This plate closes the body of a 7-inch quadcopter and carries its battery and load: 24 N at rest, 58 N in a hard pull-up, spread over the middle.

Origin at the aircraft's centre, x toward the tail. M3 posts stand below at (−67.5, ±16), (±33.5, ±9.5) and (83, ±11.5). The battery lies over the middle, so no screw may stand proud there or at the nose. An antenna bracket is screwed down on the rear pair.

Two upright camera plates, 2.5 mm thick, have tabs 3 mm long and 2.3 mm high at x = −66.5 and −40.5, y = ±10.75. The camera between them is 19 mm wide, with a 15 mm lens. It tips about x = −75, 11.7 mm below your part, and the lens must be free to rise 35°.

Behind x = 36 a battery plug of 16 × 8.4 mm must pass through on its leads. Blade tips sweep at this height, 88.9 mm round (±97, ±111.5). Mass matters. 12,000 a year.

The load hangs between posts 67 mm apart. Taken as a simple beam, 58 N gives 58 × 67/8 = 486 N·mm. I use 2.5 mm phenolic laminate, routed, and open the middle into a truss of two rails, a spine and crossed struts. At its thinnest section about 11.1 mm of width remains, or 11.6 mm³, so the stress is 42 MPa.

Six holes are countersunk to 6.8 mm, which sinks the screw heads under the battery and at the nose. The rear pair stays plain for the bracket. The tab slots are 4.6 mm long for 3 mm tabs, because the cutter leaves 0.8 mm radii in their corners.

The nose is notched back to x = −68 between two horns about 19 mm apart, and the lens rises through this gap. The rear window is 25.6 mm long and up to 12.3 mm wide, so the plug goes through with its 16 mm side lengthwise. The widest point, at the nose, keeps about 6 mm from the blade tips.

The model, in CadQuery:

```python
"""Top plate."""

import math
import cadquery as cq

PLATE = 2.5
M3_CLEAR = 3.2
M2_CLEAR = 2.2
NOSE_POST, ROOT_POST, TAIL_POST = (-67.5, 16), (33.5, 9.5), (83, 11.5)
CUT_R = 0.8  # least inside radius of the routed plates
TOP_EDGE = [(-68, 3.8, 7), (-73, 9.5, 7), (-77.5, 9.7, 1), (-74, 18, 6), (-66.5, 21.7, 5), (-59, 14.5, 3), (-40, 14.5, 2), (-38, 15.5, 2), (-32, 15.5, 2), (-29.5, 13.2, 2)]
TRUSS_EDGE = [(-8, 13.2, 6), (-4, 14, 6), (4, 14, 6), (8, 13.2, 6), (27, 13.2, 3), (31, 16, 3), (39, 16, 3), (44, 12.5, 3), (66, 10, 3)]
TAIL_EDGE = [(74, 15, 3), (87.5, 15.3, 3), (87.5, 5, 2)]
TRUSS_X, TRUSS_Y, TRUSS_SPINE, TRUSS_BAR = 15.5, 9.9, 1.55, 1.9  # centre of each cross; inner edge of the rails; half widths of spine and cross bar
TRUSS_SLOPE, TRUSS_STRUT = 40, 3.1
NOSE_WINDOW = [(-66.5, 4, 0.8), (-60, 1.6, 1), (-54.5, 6, 0.8), (-57, 8.4, 1), (-66.5, 7, 0.8)]
CHEVRON = [(-45, 7, 0.8), (-43.3, 7, 0.8), (-40.5, 0, 2), (-43.3, -7, 0.8), (-45, -7, 0.8), (-44, 0, 6)]
GILL_X, GILL_Y, GILL_PITCH, GILL_SIZE, GILL_ANGLE = -52.7, 11.4, 5.8, (3.4, 1.7), 120
LEAD_WINDOW = [(38, 0, 1.5), (44, 6.2, 1.5), (61, 5, 1.5), (64.5, 0, 1.5)]
TAIL_HOLE_X, TAIL_HOLE, TAIL_TIE = 72, 6.5, (73, 9.5)
COUNTERSINK = 6.8  # ISO 10642 M3
CAMERA_W = 19  # standard micro camera, M2 side screws, M12 lens
CHEEK_Y = CAMERA_W / 2 + PLATE / 2
TOP_TABS = (-66.5, -40.5)
TAB_L = 3
TAB_PLAY = 0.15


def outline(corners):
    """A plate through the corners (x, y, radius), each rounded by its radius."""
    points, rounds = [cq.Vector(x, y) for x, y, _ in corners], []
    for k, (at, corner) in enumerate(zip(points, corners)):
        back, on = (points[k - 1] - at), (points[(k + 1) % len(points)] - at)
        half = back.getAngle(on) / 2
        rounds.append([at, back.normalized(), on.normalized(), half, corner[2] / math.tan(half) if half < 1.55 else 0])
    for a, b in zip(rounds, rounds[1:] + rounds[:1]):  # two rounds share a short side
        if (share := (a[4] + b[4]) / ((a[0] - b[0]).Length - 0.05)) > 1:
            a[4], b[4] = a[4] / share, b[4] / share
    path = cq.Workplane("XY")
    for k, (at, back, on, half, cut) in enumerate(rounds):
        start = at + back * cut
        path = path.lineTo(start.x, start.y) if k else path.moveTo(start.x, start.y)
        if cut:
            middle = at + (back + on).normalized() * (cut * (1 - math.sin(half)) / math.cos(half))
            end = at + on * cut
            path = path.threePointArc((middle.x, middle.y), (end.x, end.y))
    return path.close().extrude(PLATE)


def other_side(corners):
    return [(x, -y, r) for x, y, r in reversed(corners)]


def both_sides(half):
    return [*half, *other_side([c for c in half if c[1]])]


def pair(x, y):
    return [(x, y), (x, -y)]


def four(x, y, centre=0):
    return [*pair(centre - x, y), *pair(centre + x, y)]


def truss_windows():
    """The windows at +y between the rails, the spine and the struts of the two crosses."""
    slope = math.tan(math.radians(TRUSS_SLOPE))
    strut = TRUSS_STRUT / 2 / math.sin(math.radians(TRUSS_SLOPE))
    low, high = TRUSS_SPINE / slope, TRUSS_Y / slope
    windows = {}
    for end, way in (("front", -1), ("rear", 1)):
        windows[end, "rail"] = [(way * TRUSS_X, strut * slope, CUT_R), (way * (TRUSS_X - high + strut), TRUSS_Y, CUT_R), (way * (TRUSS_X + high - strut), TRUSS_Y, CUT_R)]
        windows[end, "inner"] = [(way * TRUSS_BAR, TRUSS_SPINE, CUT_R), (way * (TRUSS_X - low - strut), TRUSS_SPINE, CUT_R), (way * TRUSS_BAR, (TRUSS_X - strut - TRUSS_BAR) * slope, CUT_R)]
        foot, peak = TRUSS_X + low + strut, TRUSS_X + high + strut
        windows[end, "outer"] = [(way * foot, TRUSS_SPINE, CUT_R), (way * (peak + 5.5), TRUSS_SPINE, CUT_R), (way * (peak - 2.8), TRUSS_Y - 2.8 * slope, CUT_R)]
    return windows


def tab_slots(places):
    slot = cq.Sketch().rect(TAB_L + 2 * CUT_R, PLATE + TAB_PLAY).vertices().fillet(CUT_R)
    return (
        cq.Workplane("XY")
        .pushPoints([p for x in places for p in pair(x, CHEEK_Y)])
        .placeSketch(slot)
        .extrude(PLATE)
    )


SHORT_POSTS = four(*ROOT_POST)
SUNK_SCREWS = pair(*NOSE_POST) + SHORT_POSTS

plate = outline(both_sides(TOP_EDGE + TRUSS_EDGE + TAIL_EDGE))
for window in (*truss_windows().values(), NOSE_WINDOW):
    plate = plate.cut(outline(window)).cut(outline(other_side(window)))
plate = plate.cut(outline(CHEVRON)).cut(outline(both_sides(LEAD_WINDOW)))
plate = plate.cut(tab_slots(TOP_TABS))
for side in (1, -1):
    gills = (
        cq.Workplane("XY")
        .pushPoints([(GILL_X + k * GILL_PITCH, side * GILL_Y) for k in (-1, 0, 1)])
        .slot2D(*GILL_SIZE, angle=side * GILL_ANGLE)
        .extrude(PLATE)
    )
    plate = plate.cut(gills)

top = plate.faces(">Z").workplane(origin=(0, 0, PLATE))
result = (
    top.pushPoints(SUNK_SCREWS)
    .cskHole(M3_CLEAR, COUNTERSINK, 90)
    .faces(">Z")
    .workplane(origin=(0, 0, PLATE))
    .pushPoints(pair(*TAIL_POST))
    .hole(M3_CLEAR)
    .faces(">Z")
    .workplane(origin=(0, 0, PLATE))
    .pushPoints(pair(*TAIL_TIE))
    .hole(M2_CLEAR)
    .faces(">Z")
    .workplane(origin=(0, 0, PLATE))
    .pushPoints([(TAIL_HOLE_X, 0)])
    .hole(TAIL_HOLE)
)
```
